Design the rotor shaft of a servo motor that gives 23.3 N m at peak and turns at up to 3,000 rpm. Positions run rearward from the motor's mounting face. The coupling needs 22 h6 from -58 to -18, a 6 × 6 × 25 key and an M5 end thread. A bearing of 30 bore sits from -2 to 14, with a 30 × 1.5 circlip before it and a rubber slinger from -6 to -4, and one of 20 bore from 98 to 112. Between them a laminated core of 33.95 bore, with a 5 mm key tab reaching in to radius 15, lies from 24 to 76; a 5.5 mm plate of 33.92 bore is pressed on at each end. The encoder hub has a 9 mm bore, seats at 119 and is drawn on by an M4 screw. The housing's rear hole is 17 across. The tip carries 686 N across and 343 N along. Quantity: 40,000 a year.

Everything has to slide on from one end or the other, so the diameters fall both ways from one 38 mm collar. It separates the front bearing from the first plate and gives each a shoulder.

I turn the shaft from C45 bar and grind all five seats between centres in one holding, so that bearings, core and encoder share an axis. Each ground seat ends in a relief 0.2 mm deep, where the wheel runs out.

The relief behind the coupling seat, 21.59 mm across, is the weakest section. It sees 686 × 40 / 988 mm³ = 28 MPa in bending and 12 MPa of shear at peak torque, low for C45 even with a notch factor of three.

The coupling's keyway is closed at both ends and holds its key. The core's keyway is open to the rear, so the stack can be pressed on from there. The 16 mm tail clears the housing hole by 0.5 mm a side. Both threaded ends have 60° centres for the grinder.

CAD program (build123d, mm):

```python
"""Shaft."""

from functools import cache
from math import radians, tan
from build123d import *

DRAFT = 1
LEAD = 0.5
RELIEF, RELIEF_W = 0.2, 2  # groove at a shoulder that a sharp edge stops on
PILOT_H = 6
FRONT_BEARING, FRONT_BEARING_Z = (30, 62, 16), -2
REAR_BEARING, REAR_BEARING_Z = (20, 47, 14), 98
TIGHT = 0.012  # on the diameter of a k6 seat
CLIP_GROOVE_D = 28.6
CLIP_GROOVE_W = 1.6
TIP_Z, END_D, END_L, STEP_D = -58, 21.99, 40, 28
KEY_W, KEY_L, KEY_Z, KEYWAY_W, KEYWAY_DEPTH, TIP_THREAD = 6, 25, -42.5, 5.98, 3.5, 12
COLLAR_D, CORE_SEAT_D, CORE_SEAT_END, WAIST_D = 38, 34, 83, 26
TAIL_D, TAIL_Z, STUB_D, STUB_Z, STUB_THREAD = 16, 119, 9, 128, 10
TAB_W = 5
SPLINE_DEPTH = 2.2
CORE_Z = 24
BALANCE_T = 5.5
THREADS = {2.5: (0.45, 2.05), 3: (0.5, 2.5), 4: (0.7, 3.3), 5: (0.8, 4.2), 6: (1, 5)}
CUT = Mode.SUBTRACT


def lean(depth, angle=DRAFT):
    return depth * tan(radians(angle))


def facing_up(x, y, z):
    """A plane whose normal is +y; its own x is the shaft's."""
    return Plane((x, y, z), x_dir=(1, 0, 0), z_dir=(0, 1, 0))


def profile(*points, rounded=(), radius=1.5):
    """A half section through the axis, from (r, z) corners; those listed in rounded get the radius."""
    with BuildSketch(Plane.XZ) as section:
        Polygon(*points, align=None)
        if rounded:
            fillet([section.vertices().sort_by_distance(points[k])[0] for k in rounded], radius)
    return section.sketch


def drill_depth(d, thread):
    """Full-diameter depth of the tap drill for a blind thread."""
    return thread + 3 * THREADS[d][0]


@cache
def tapped(d, thread):
    """A blind tapped hole, entering at z = 0 toward -z, with the 140 degree point of its drill."""
    r, deep = THREADS[d][1] / 2, drill_depth(d, thread)
    with BuildPart() as hole:
        revolve(profile((0, 0), (d / 2, 0), (d / 2, -thread), (r, -thread), (r, -deep), (0, -deep - lean(r, 20))), Axis.Z)
    return hole.part


REAR_BEARING_END = REAR_BEARING_Z + REAR_BEARING[2]
FRONT_SEAT_D, REAR_SEAT_D = FRONT_BEARING[0] + TIGHT, REAR_BEARING[0] + TIGHT
COLLAR_Z, BALANCE_Z = FRONT_BEARING_Z + FRONT_BEARING[2], CORE_Z - BALANCE_T
CLIP_Z, SPLINE_Z = FRONT_BEARING_Z - CLIP_GROOVE_W, CORE_Z - TAB_W / 2
SHAFT_STEPS = [(END_D, TIP_Z, TIP_Z + END_L), (STEP_D, TIP_Z + END_L, -PILOT_H - 1), (FRONT_SEAT_D, -PILOT_H - 1, COLLAR_Z),
               (COLLAR_D, COLLAR_Z, BALANCE_Z), (CORE_SEAT_D, BALANCE_Z, CORE_SEAT_END), (WAIST_D, CORE_SEAT_END, REAR_BEARING_Z),
               (REAR_SEAT_D, REAR_BEARING_Z, REAR_BEARING_END), (TAIL_D, REAR_BEARING_END, TAIL_Z),
               (STUB_D - 0.02, TAIL_Z, STUB_Z)]
COLLAR = 3  # the largest step
GROUND = {k: SHAFT_STEPS[k] for k in (0, 2, 4, 6, 8)}
RELIEFS = {k: (d - 2 * RELIEF, z1 - RELIEF_W if k < COLLAR else z0) for k, (d, z0, z1) in GROUND.items()}
CENTRES = {5: 6.7, 4: 5.4}  # thread and the mouth of its 60 degree centre, smaller than in DIN 332 D


def shaft_outline(steps, way):
    """(r, z) corners from one end toward the collar; each step begins with a lead-in."""
    points = []
    for d, *ends in steps:
        start, stop = ends[::way]
        points += [(d / 2 - LEAD, start), (d / 2, start + way * LEAD), (d / 2, stop)]
    return points


front, rear = shaft_outline(SHAFT_STEPS[: COLLAR + 1], 1)[:-1], shaft_outline(SHAFT_STEPS[: COLLAR - 1 : -1], -1)[:-1]
with BuildPart() as shaft:
    revolve(profile((0, TIP_Z), *front, *rear[::-1], (0, STUB_Z)), Axis.Z)
    for d, z, width in (*[(d, z, RELIEF_W) for d, z in RELIEFS.values()], (CLIP_GROOVE_D, CLIP_Z, CLIP_GROOVE_W)):
        revolve(profile((d / 2, z), (COLLAR_D, z), (COLLAR_D, z + width), (d / 2, z + width)), Axis.Z, mode=CUT)
    with BuildSketch(facing_up(0, END_D / 2 - KEYWAY_DEPTH, KEY_Z)):
        SlotOverall(KEY_L, KEYWAY_W, rotation=90)
    # keyway for the laminations' tabs, open to the rear
    with BuildSketch(facing_up(0, CORE_SEAT_D / 2 - SPLINE_DEPTH, (SPLINE_Z + CORE_SEAT_END + TAB_W) / 2)):
        SlotOverall(CORE_SEAT_END + TAB_W - SPLINE_Z, TAB_W, rotation=90)
    extrude(amount=KEY_W, mode=CUT)
    for end, d, thread in ((Pos(Z=TIP_Z) * Rot(X=180), 5, TIP_THREAD), (Pos(Z=STUB_Z), 4, STUB_THREAD)):
        add(end * tapped(d, thread), mode=CUT)
        with Locations(end):
            Cone(0, CENTRES[d] / 2, lean(CENTRES[d] / 2, 60), align=(Align.CENTER, Align.CENTER, Align.MAX), mode=CUT)

result = shaft.part
```
